- This is the lower deck of a small racing quadcopter. It also carries battery current to four speed controllers: 59 A in all, 18 A peak each.
- Datum: centre of the four rotors, x left, y toward the tail.
- Four arms stand on it. Their M3 threads are at (±39.2, ±64.5) and (±32.8, ±80.4). Their locating pegs, 2.4 mm thick and 1.4 mm long with the last 0.3 mm chamfered, are at (±36.0, ±72.5) and (±19.8, ±65.9).
- Each arm can pull 37 N in the plane of the deck.
- A nose plate stands at y = -99 on a tab 31 x 1.6 mm, 1.6 mm long.
- Two battery leads, 3.6 mm thick, leave side by side over the tail and get tugged. A 2.5 mm cable tie must hold them.
- An open flight controller on a 30.5 mm hole square must fit at the centre.
- After landing it sits 17 mm above damp grass.
- 2,000 a year.

One plate has to insulate, carry copper and take the arms' pull, so it is copper-clad FR4, 1.6 mm thick, routed to shape. At that thickness the pegs and the nose tab do not stand out below the plate.

Peg holes of 2.5 mm place each arm with 0.1 mm of play. The screw holes are 3.2 mm, so the screws clamp and do not locate. At least 3.2 mm of laminate remains between each screw hole and the outer edge. If a clamped joint slips, the arm's two pegs bear on the laminate first, over the 1.03 mm between the upper copper and their chamfers, at 37 / (2 x 2.4 x 1.03) = 7.5 MPa.

The nose slot is 31.3 x 1.9 mm, with a relief across each end so that a square tab seats. At the tail, two tie slots stand 8 mm apart, just wider than the two leads' 7.2 mm. Four holes on the 30.5 mm square take the open controller. All outer corners are rounded to 1.2 mm.

The model is the routed laminate; copper and solder mask are flat layers, made to the layout given here. Without one, live copper could face the damp grass, and a steel screw could join the battery's two poles. So each pole has its own face in 70 µm copper, within the 1.6 mm: plus above, minus below. Each plane fills its face, but stays 0.5 mm back from every routed edge and peg hole and out of a 7 mm circle round each screw hole, as the M3 button heads are 5.7 mm wide. Screw and peg holes are not plated.

Every solder pad is on the upper face:

- Battery, 8 x 13 mm: plus at (6.25, 79.5), minus at (-6.25, 79.5).
- 5 V regulator, 3 x 2.5 mm: plus at (13.5, 84.5), minus at (-13.5, 84.5).
- Speed controllers, 4.5 x 4 mm, the long side parallel to the line through the arm's two pegs: plus at (23.0, -72.6), (-26.7, -63.3), (-23.0, 72.6) and (26.7, 63.3); minus at (26.7, -63.3), (-23.0, -72.6), (-26.7, 63.3) and (23.0, 72.6).

Each minus pad is an island 0.5 mm clear of the plus plane. Plated 0.3 mm vias join it to the lower face, one for each ampere at peak: 18 in a speed controller's pad and 4 x 18 = 72 in the battery's. The regulator's has three. Solder mask covers all but the pads, the vias' lower ends too, so the belly shows no bare copper. Each joint is sealed with silicone lacquer after soldering.

Where the strap slots narrow the deck, each plane keeps 59 - 1 - 2 x 3.8 = 50.4 mm of width, or 3.5 mm² of copper. The two front arms draw 36 A through it at peak, about 10 A/mm², which warms so wide a sheet by only a few kelvin.

The model, in build123d:

```python
"""Power board. The bottom plate is the power distribution board."""

from math import cos, radians, sin
from build123d import *

WHEELBASE = 330
ROTOR_BEARING = 41  # of each rotor axis from the cross axis
ARM_SWEEP = 22
ROTOR_X = WHEELBASE / 2 * cos(radians(ROTOR_BEARING))
ROTOR_Y = WHEELBASE / 2 * sin(radians(ROTOR_BEARING))
ROTORS = {"front left": (1, -1, -1, 106), "front right": (-1, -1, 1, 107), "rear right": (-1, 1, -1, 79), "rear left": (1, 1, 1, 75)}
BOARD_T = 1.6
SCREW_HOLE = 3.2
CORNER_R = 1.2
STRAP_SLOTS = [((21.5, 31), (21.5, 60), 2.8), ((21.5, -27.5), (21.5, -57.5), 2.8)]  # from, to, width
CAMERA_Y = -99
TAB_HALF = 15.5
TAB_PLAY, TAB_RELIEF = 0.3, 1.2  # the slots for the camera plate end square, with a relief across each end
BOARD_OUTLINE = [(23.5, -107), (24.5, -102), (29.5, -100.5), (29.5, -86.5), (35.5, -86.5), (45.5, -62), (42, -58.5), (29.5, -56), (32, -38), (35, -31),
                 (35, 15), (37, 25), (29.5, 35), (29.5, 57), (42, 58.5), (45.5, 62), (35.5, 86.5), (28.5, 88.5), (27.5, 92), (29, 103), (23, 110),
                 (19, 106), (13, 104)]
BOARD_SIDE_SLOTS = STRAP_SLOTS + [((12.5, y), (18.5, y), 3.2) for y in (89, 95, 101)] + [((7, 94.5), (7, 100.5), 2.8)]
BOARD_WINDOW, WINDOW_FILLET = [(26.5, 76.5), (26, 86), (19, 79.5)], 0.8  # behind each rear arm
STACK_PITCH = 30.5  # standard square of an open flight controller
LEAD_TIE_Y, LEAD_TIE_HALF, LEAD_TIE_SLOT = 89.5, 4, 1.5  # strain relief of the battery leads
LOWER_SCREW_U = -95.5
SCREW_W = 8.6
HEEL_U = -113
PEG_US = (LOWER_SCREW_U, HEEL_U)
PEG_HOLE = 2.5
TIE_W = 2.5


def both_sides(half):
    """A closed outline from its left half."""
    return half + [(-x, y) for x, y in reversed(half)]


def paired_slots(slots):
    return [((s * a[0], a[1]), (s * b[0], b[1]), w) for a, b, w in slots for s in (1, -1)]


def arm_place(side, end):
    return Location((side * ROTOR_X, end * ROTOR_Y, 0), (0, 0, end * (90 - side * (90 - ARM_SWEEP))))


ARMS = [arm_place(side, end) for side, end, *_ in ROTORS.values()]


def point(place, x, y, z):
    return tuple(round(v, 3) for v in (place * Location((x, y, z))).position)


def root_screws(u):
    return [point(arm, u, w, 0)[:2] for arm in ARMS for w in (SCREW_W, -SCREW_W)]


BOARD_SLOTS = paired_slots(BOARD_SIDE_SLOTS)
PEG_HOLES = [point(arm, u, 0, 0)[:2] for arm in ARMS for u in PEG_US]
BOARD_HOLES = root_screws(LOWER_SCREW_U) + [(a * STACK_PITCH / 2, b * STACK_PITCH / 2) for a in (1, -1) for b in (1, -1)]


def slot_sketch(start, end, width):
    with BuildSketch(mode=Mode.PRIVATE) as slot:
        SlotCenterPoint(((start[0] + end[0]) / 2, (start[1] + end[1]) / 2), end, width)
    return slot.sketch


def tab_slot_sketch():
    length, width = 2 * TAB_HALF + TAB_PLAY, BOARD_T + TAB_PLAY
    with BuildSketch(mode=Mode.PRIVATE) as slot:
        with Locations((0, CAMERA_Y)):
            Rectangle(length, width)
            with GridLocations(length - TAB_RELIEF, 1, 2, 1):
                SlotCenterToCenter(width, TAB_RELIEF, rotation=90)
    return slot.sketch


with BuildPart() as board:
    with BuildSketch() as outline:
        Polygon(*both_sides(BOARD_OUTLINE), align=None)
        fillet(outline.vertices(), CORNER_R)
    extrude(amount=BOARD_T)
    with BuildSketch() as openings:
        Polygon(*BOARD_WINDOW, align=None)
        fillet(openings.vertices(), WINDOW_FILLET)
        mirror(about=Plane.YZ)
        for slot in BOARD_SLOTS:
            add(slot_sketch(*slot))
        add(tab_slot_sketch())
        with Locations((0, LEAD_TIE_Y)):
            with GridLocations(2 * LEAD_TIE_HALF + LEAD_TIE_SLOT, 1, 2, 1):
                SlotCenterToCenter(TIE_W, LEAD_TIE_SLOT, rotation=90)
        with Locations(*BOARD_HOLES):
            Circle(SCREW_HOLE / 2)
        with Locations(*PEG_HOLES):
            Circle(PEG_HOLE / 2)
    extrude(amount=BOARD_T, mode=Mode.SUBTRACT)

# the routed laminate; its copper is plus on the upper face and minus on the lower, with all solder pads on the upper
result = board.part
```
